The charging socket of a pool robot faces down and needs a cover that keeps sand and water off its pins at 3 m depth (0.3 bar). The socket itself is sealed behind the pins. Owners pull the cover off before each charge and lose anything loose, so it has to stay on the robot.

From the centre of the socket's face: the flange is Ø16. The mouth is 4.6 × 7.4 mm and 8 mm deep, with corners of 1 mm radius. Two Ø1.5 pins stand in it, 1.8 mm to either side of the centre along the longer way, and end 2.2 mm below the face. A stud, Ø5 and 1.6 mm high, stands on the same plane, 21 mm away along the shorter way. A screw with a Ø9 washer head closes on it.

Chlorine, salt and sun apply. Yearly need: 50,000.

Sealing, gripping and bending all suit one piece of soft rubber. I press it in silicone, which stands chlorine and sun.

The stopper is 5.2 × 8.0 mm, so it is squeezed by 0.3 mm a side in the mouth. It goes 5 mm deep, past the ends of the pins, and two Ø1.6 holes take them. Water pressure pushes the stopper further in.

The cap is 2 mm thick and oval, 17 × 23 mm. It covers the Ø16 flange and stands 3.5 mm past it at each end of the long way, where a fingernail can lift it.

A strap 7 mm wide leads to an eye at 21 mm, with a Ø5 hole for the stud. The strap is 2 mm thick and the stud 1.6 mm high, so the washer squeezes the eye by 0.4 mm and holds it, while the stud stops the screw from crushing it. The eye is Ø11, a little wider than the washer.

The model, in build123d:

```python
"""Port plug."""

import functools
import math
from build123d import *

DRAFT, RIB_DRAFT = 1, 0.6
PORT_MOUTH = (4.6, 7.4)
PORT_PIN_Y = 1.8
PLUG_T = 2
TETHER_L = 21
TETHER_STUD_D = 5
TETHER_WASHER_D = 9
ADD = Mode.ADD
CUT = Mode.SUBTRACT


def lean(height, draft=DRAFT):
    """How far a drafted face moves over a height."""
    return abs(height) * math.tan(math.radians(draft))


def outline(*corners, plane=Plane.XY):
    """A closed sketch through corners (x, y) or (x, y, radius)."""
    points = [c[:2] for c in corners]
    if sum(a[0] * b[1] - a[1] * b[0] for a, b in zip(points, points[1:] + points[:1])) < 0:
        points.reverse()
    with BuildSketch(plane) as sketch:
        Polygon(*points, align=None)
        for x, y, *radius in corners:
            if radius and radius[0]:
                fillet(sketch.vertices().sort_by_distance((x, y, 0))[0], radius[0])
    return sketch.sketch


def post(d, z0, z1, mode=ADD, draft=RIB_DRAFT):
    """A round boss or cored hole at each current location: d across at z0, tapering toward z1."""
    base = Plane((0, 0, z0), z_dir=(0, 0, z1 - z0))
    height = abs(z1 - z0)
    add(Solid.make_cone(d / 2, d / 2 - lean(height, draft), height, base) if draft else Solid.make_cylinder(d / 2, height, base), mode=mode)


def bore(d, z0, z1):
    """A short hole through a wall, without draft."""
    post(d, z0, z1, CUT, draft=0)


def slab(x0, x1, y0, y1, z0, z1, r=0, draft=RIB_DRAFT):
    """A rectangular body of the given size at z0, tapering toward z1."""
    with BuildPart() as body:
        extrude(outline((x0, y0, r), (x1, y0, r), (x1, y1, r), (x0, y1, r), plane=Plane.XY.offset(z0)), z1 - z0, taper=draft)
    return body.part


def pad(*sizes, mode=ADD, **shape):
    """A rib, pad or pocket at each current location."""
    add(slab(*sizes, **shape), mode=mode)


@functools.cache
def make_port_plug():  # built about the socket's mouth
    with BuildPart() as plug:
        with BuildSketch():
            Ellipse(8.5, 11.5)
            with Locations((TETHER_L / 2, 0)):
                Rectangle(TETHER_L, 7)
            with Locations((TETHER_L, 0)):  # eye, under a screw's washer
                Circle(TETHER_WASHER_D / 2 + 1)
                Circle(TETHER_STUD_D / 2, mode=CUT)
        extrude(amount=-PLUG_T)
        pad(-PORT_MOUTH[0] / 2 - 0.3, PORT_MOUTH[0] / 2 + 0.3, -PORT_MOUTH[1] / 2 - 0.3, PORT_MOUTH[1] / 2 + 0.3, 0, 5, r=1.3, draft=0)
        with Locations((0, PORT_PIN_Y), (0, -PORT_PIN_Y)):
            bore(1.6, 1.8, 5)
    return plug.part


result = make_port_plug()
```
